Design the piece that ties both ends of an open drive belt to a slide. Datum: centre of the slide's flank; x along the belt, z up, heights measured off the flank.

The belt is AT10, 32 wide: teeth 2.5 high, 5 at the tip with 25° flanks, and a 2 mm back. Its tooth tips run 6.05 mm off the flank, and its ends stop at x ±30. The tight end pulls 2,100 N; thrust on the slide is 1,000 N, reversing each stroke.

The flank has M5 threads at x ±6 and 5 mm dowels at x ±15. Two pressure plates, 38 mm high and reaching from x ±20 to ±100, screw on with M4 at x ±25, ±45 and ±75. Each has a channel 32.6 mm wide and 4.3 mm deep, which squeezes the belt. Two magnet holders fix by M4 at x ±12, z 12. A 6 mm grease nozzle must pass at x ±25, z -8.5. Positioning should have no play. One per slide, 400 a year.

Play is the main concern, so the belt's teeth are wedged. Each groove is 4.8 mm wide at its floor with 30° flanks, against a 5 mm tooth tip. A slotting cutter and a 60° cutter make that shape in 6061-T6.

There are seven grooves at each end, which makes the clamp 200 mm long. The tight end puts 2,100 / 7 = 300 N on a tooth, or 300 / (2.5 × 32) = 3.8 MPa.

The base is 6.05 mm thick, which puts the teeth on the belt's own line. Between x ±30 it rises to 10.35 mm. The belt's ends butt on this step, and it gives depth for the inner M4 threads.

Two dowels take the thrust: 500 N on 19.6 mm² is 25 MPa. The outer M4 threads lie in grooves, so their screws go through belt teeth. Two 7 mm holes pass the nozzle.

The part in build123d (millimetres):

```python
"""Toothed clamp, lying on the face that meets the flank: Z runs off the flank, and Y points down (the brief's z is -Y)."""

import math
from typing import NamedTuple
from build123d import *

GUIDE_Y = -10  # the slide's centre line
RAIL_Y = -8
DRIVE_Y = -5  # the centre line of the belt's pulleys
BELT_Z = 37
PAD_H = 10
BLOCK_L = 56.8
BLOCK_W = 34
BLOCK_H = 24
BLOCK_X = 60
NIPPLE_OUT = 6.6
NIPPLE_DOWN = 5.5
GREASE_X, GREASE_Z, GREASE_D = BLOCK_X - BLOCK_L / 2 - NIPPLE_OUT, PAD_H + BLOCK_H - NIPPLE_DOWN, 7  # the way of a 6 mm needle nozzle
BELT_PITCH, BELT_W, BELT_BACK = 10, 32, 2
TOOTH_H = 2.5
TOOTH_FLANK = 25
PULLEY_D = 49.1
LAND_R = PULLEY_D / 2
TIP_R = LAND_R - TOOTH_H
DOWEL_D = 5
RIB_T = 2
DATUM_Y = RAIL_Y - GUIDE_Y + BLOCK_W / 2
SEAT_FAR = DATUM_Y + RIB_T
CLAMP_TEETH, BELT_GAP, CLAMP_H = 7, 60, 38  # teeth of each end; between the ends
GROOVE_W, GROOVE_FLANK = 4.8, 30  # the belt's teeth are wedged into the grooves
CLAMP_L = BELT_GAP + 2 * CLAMP_TEETH * BELT_PITCH
CLAMP_T = DRIVE_Y + TIP_R - GUIDE_Y - SEAT_FAR
CLAMP_FIX_X, CLAMP_DOWEL_X = 6, 15
CLAMP_SCREW_X = (45, 75)  # through holes punched in two of the belt's teeth
CHANNEL_DEPTH = TOOTH_H + BELT_BACK - 0.2
BOSS_T = CLAMP_T + CHANNEL_DEPTH  # the belt's ends butt on the clamp's middle
POST_X = 12
POST_Z = 49
PITCH = {3: 0.5, 4: 0.7, 5: 0.8, 6: 1, 8: 1.25, 12: 1.5}  # M12 is a fine thread
CLEARANCE = {3: 3.4, 4: 4.5, 5: 5.5, 6: 6.6}
COUNTERBORE = {3: 6, 4: 8, 5: 9.5, 6: 11}
DRILL_POINT = 118
DOWN = (0, 0, -1)
BOTH = (-1, 1)
STANDING = (Align.CENTER, Align.CENTER, Align.MIN)


def corners(outline):
    """For each corner: where its arc begins, its middle and where it ends."""
    points = [Vector(u, v) for u, v, _ in outline]
    for k, (_, _, radius) in enumerate(outline):
        here = points[k]
        back, on = (points[k - 1] - here).normalized(), (points[(k + 1) % len(points)] - here).normalized()
        half = math.radians(back.get_angle(on)) / 2
        leg = radius / math.tan(half)
        middle = here + (back + on).normalized() * (radius / math.sin(half) - radius) if radius else here
        yield here + back * leg, middle, here + on * leg


class Outline(BaseSketchObject):
    def __init__(self, outline, mode=Mode.ADD):
        turns, edges = list(corners(outline)), []
        for (start, middle, end), (following, _, _) in zip(turns, turns[1:] + turns[:1]):
            if (end - start).length > 1e-6:
                edges.append(Edge.make_three_point_arc(start, middle, end))
            if (following - end).length > 1e-6:
                edges.append(Edge.make_line(end, following))
        face = Face(Wire(edges))
        super().__init__(face if face.normal_at().Z > 0 else -face, mode=mode)


def span(u0, u1, v0, v1, radius=0):
    return [(u0, v0, radius), (u1, v0, radius), (u1, v1, radius), (u0, v1, radius)]


def about(u, v, wide, high, radius=0):
    return span(u - wide / 2, u + wide / 2, v - high / 2, v + high / 2, radius)


class Holes(NamedTuple):
    points: list
    way: tuple
    d: float
    depth: float
    through: bool = False
    thread: int = 0
    thread_depth: float = 0
    reamed_depth: float = 0
    sink_d: float = 0
    sunk: float = 0
    conical: bool = False


def tapped_through(m, points, way, length):
    return Holes(points, way, m - PITCH[m], length, True, m, length)


def cleared(m, points, way, length, sunk=0, sink_d=None):
    return Holes(points, way, CLEARANCE[m], length, True, sink_d=(sink_d or COUNTERBORE[m]) if sunk else 0, sunk=sunk)


def before_reaming(d):
    return 0.2 if d <= 13 else 0.5


def reamed(d, points, way, depth, through=False):
    return Holes(points, way, d, depth if through else depth + 1, through, reamed_depth=depth)


class Drilled(BasePartObject):
    """Cuts the holes of a table."""

    def __init__(self, *table):
        cutters = []
        for h in table:
            r, profile = h.d / 2, [(0, 0)]
            if h.conical:
                profile += [(h.sink_d / 2, 0), (r, h.sink_d / 2 - r)]
            elif h.sunk:
                profile += [(h.sink_d / 2, 0), (h.sink_d / 2, h.sunk), (r, h.sunk)]
            elif h.thread:
                profile += [(h.thread / 2, 0), (h.thread / 2, h.thread_depth)] + [(r, h.thread_depth)] * (h.thread_depth < h.depth)
            elif 0 < h.reamed_depth < h.depth:
                r -= before_reaming(h.d) / 2
                profile += [(h.d / 2, 0), (h.d / 2, h.reamed_depth), (r, h.reamed_depth)]
            else:
                profile += [(r, 0)]
            if h.thread_depth < h.depth:
                profile += [(r, h.depth)]
            profile += [(0, h.depth + (0 if h.through else r / math.tan(math.radians(DRILL_POINT / 2))))]
            cutter = Solid.revolve(Face(Wire.make_polygon([(a, 0, b) for a, b in profile])), 360, Axis.Z)
            cutters += [cutter.moved(Plane(point, z_dir=h.way).location) for point in h.points]
        super().__init__(Part(cutters), mode=Mode.SUBTRACT)


CLAMP_OUTLINE = about(0, 0, CLAMP_L, CLAMP_H, 0.5)
GROOVE_X = [i * (BELT_GAP / 2 + (k + 0.5) * BELT_PITCH) for i in BOTH for k in range(CLAMP_TEETH)]
CLAMP_HOLES = dict(
    seat=cleared(5, [(i * CLAMP_FIX_X, 0, BOSS_T) for i in BOTH], DOWN, BOSS_T),
    dowels=reamed(DOWEL_D, [(i * CLAMP_DOWEL_X, 0, BOSS_T) for i in BOTH], DOWN, BOSS_T, True),
    posts=tapped_through(4, [(i * POST_X, BELT_Z - POST_Z, BOSS_T) for i in BOTH], DOWN, BOSS_T),
    tails=tapped_through(4, [(i * GREASE_X, 0, BOSS_T) for i in BOTH], DOWN, BOSS_T),
    grease=Holes([(i * GREASE_X, BELT_Z - GREASE_Z, BOSS_T) for i in BOTH], DOWN, GREASE_D, BOSS_T, True),
    belt=tapped_through(4, [(i * x, 0, CLAMP_T) for i in BOTH for x in CLAMP_SCREW_X], DOWN, CLAMP_T),
)


def tooth_form(tip, height, flank=TOOTH_FLANK):
    """An AT10 tooth or its groove, on its tip."""
    root = tip / 2 + height * math.tan(math.radians(flank))
    return [(-tip / 2, 0, 0), (tip / 2, 0, 0), (root, height, 0), (-root, height, 0)]


with BuildPart() as clamp:
    with BuildSketch():
        Outline(CLAMP_OUTLINE)
    extrude(amount=CLAMP_T)
    Box(CLAMP_L, BELT_W, CLAMP_T + TOOTH_H, align=STANDING)
    with BuildSketch(Plane.XZ):
        with Locations(*[(x, CLAMP_T) for x in GROOVE_X]):
            Outline(tooth_form(GROOVE_W, TOOTH_H, GROOVE_FLANK))
    extrude(amount=BELT_W / 2, both=True, mode=Mode.SUBTRACT)
    Box(BELT_GAP, BELT_W, BOSS_T, align=STANDING)
    Drilled(*CLAMP_HOLES.values())

result = clamp.part
```
